A user shuts off the air to one digit of an exercise glove by turning this part with the good hand. z = 0 is the level of the air ports.

- Body: a bore of 6.7 mm at its top (z = 5), 6.6 at z = 0 and 6.4 at its foot (z = −9.5), open at both ends. Barrel 10 mm outside.
- Two 1.7 mm ports face each other at z = 0.
- The top rim has two opposite recesses, 1.6 mm deep. Each runs from 1.25 mm before one axis to 1.25 mm past the next, for stops a quarter turn apart.
- A rubber sleeve, carried by this part, seals the ports. Squeezed, it is up to 6.5 mm long and needs a 1.2 mm gap to the bore.
- Turning takes about 0.02 N m. The setting must be visible.
- The handle may sweep 33 mm across.
- Assembled by pushing in from the top, without tools; it must not fall out. 100,000 a year.

Weak or clumsy fingers set the handle: two wings, 31 mm from tip to tip, need only 0.02 N m / 31 mm = 0.65 N on each. They lie in line with the cross hole, so wings along the tube mean open.

I mould the plug in acetal, which slides well and springs back. The shaft tapers with the bore and is 0.2 mm smaller. A groove 6.6 mm long leaves a 4.2 mm core for the sleeve, with the 1.2 mm gap. Two flats, 3.4 mm apart, make the sleeve turn with it, and a 1.9 mm hole crosses the core through them.

Below, a slot splits the shaft into two legs with a bead 7.1 mm across. Each leg gives 0.35 mm to pass the 6.4 mm foot of the bore, at a strain under 3 %, then springs out beneath it. Two lugs, 2.4 mm wide, run in the recesses and stop after 90°. The hub is hollow, to avoid a thick lump that would sink.

The part in build123d (millimetres):

```python
"""Valve plug."""

import math
from build123d import *

CORE_DRAFT = 0.6
CORE_TAPER = math.tan(math.radians(CORE_DRAFT))
DOWN = (Align.CENTER, Align.CENTER, Align.MAX)
TUBE_BARB = (3.3, 3.7, 1.9, 7)  # stem, barb, bore, length
BARREL_D = 10
BARREL_TOP = 5
BARREL_FOOT = 9.5
PLUG_D, HUB_D, HUB_H, HUB_HOLLOW, WING_L, WING_T = 6.4, 12.5, 4.5, 7, 31, 4.5
SEAL_GROOVE = 6.6
CORE_D = 4.2
CORE_FLATS = 3.4
LUG_W = 2.4
LUG_H = 1.6
BEAD_OUT, BEAD_H, BEAD_LAND, BEAD_LEAD, LEG_SLIT, LEG_ROOT = 0.45, 1.6, 0.3, 25, 3.8, 4.2  # the legs give 0.35 each, a strain of 2.7 %


def bore(d, x0, x1):
    return Solid.make_cylinder(d / 2, x1 - x0, Plane.YZ.offset(x0))


def plug_core(under=0):
    """The plug's section inside its sleeve, which the two flats turn."""
    with BuildSketch() as core:
        Circle((CORE_D - under) / 2)
        Rectangle(CORE_FLATS - under, CORE_D + 1, mode=Mode.INTERSECT)
    return core.sketch


hub, bead, core = BARREL_TOP + 0.1, -BARREL_FOOT - 0.1, plug_core()
cone = [(PLUG_D / 2 + z * CORE_TAPER, z) for z in (bead, hub)]
with BuildPart() as plug:
    with BuildSketch(Plane.XZ):
        Polygon((0, bead), *cone, (HUB_D / 2, hub), (HUB_D / 2, hub + HUB_H), (0, hub + HUB_H), align=None)
        Rectangle(HUB_D, SEAL_GROOVE, mode=Mode.SUBTRACT)
    revolve(axis=Axis.Z)
    extrude(core, SEAL_GROOVE / 2, both=True)
    with BuildSketch(Plane.XY.offset(bead)):  # the bead stands out only the way that the legs spring
        SlotCenterToCenter(2 * BEAD_OUT, 2 * cone[0][0])
    extrude(amount=-BEAD_LAND)
    extrude(plug.faces().sort_by(Axis.Z)[0], BEAD_H - BEAD_LAND, taper=BEAD_LEAD)
    with BuildSketch(Plane.XY.offset(hub + 1)):
        SlotOverall(WING_L, WING_T)
    extrude(amount=HUB_H - 1)
    with BuildSketch(Plane.XY.offset(hub)):  # lugs
        Circle(BARREL_D / 2 - 0.1)
        Rectangle(BARREL_D, LUG_W, mode=Mode.INTERSECT)
    extrude(amount=0.1 - LUG_H)
    with BuildSketch(Plane.XZ):  # hollow hub
        Polygon((0, hub - 0.5), (1.5, hub - 0.5), (1.6, hub + 1.5), (HUB_HOLLOW / 2 - 0.1, hub + 2), (HUB_HOLLOW / 2, hub + HUB_H), (0, hub + HUB_H), align=None)
    revolve(axis=Axis.Z, mode=Mode.SUBTRACT)
    add(bore(TUBE_BARB[2], -PLUG_D, PLUG_D), mode=Mode.SUBTRACT)
    with Locations((0, 0, -LEG_ROOT)):  # two springy legs carry the bead
        Box(LEG_SLIT, HUB_D, BARREL_FOOT, align=DOWN, mode=Mode.SUBTRACT)

result = plug.part
```
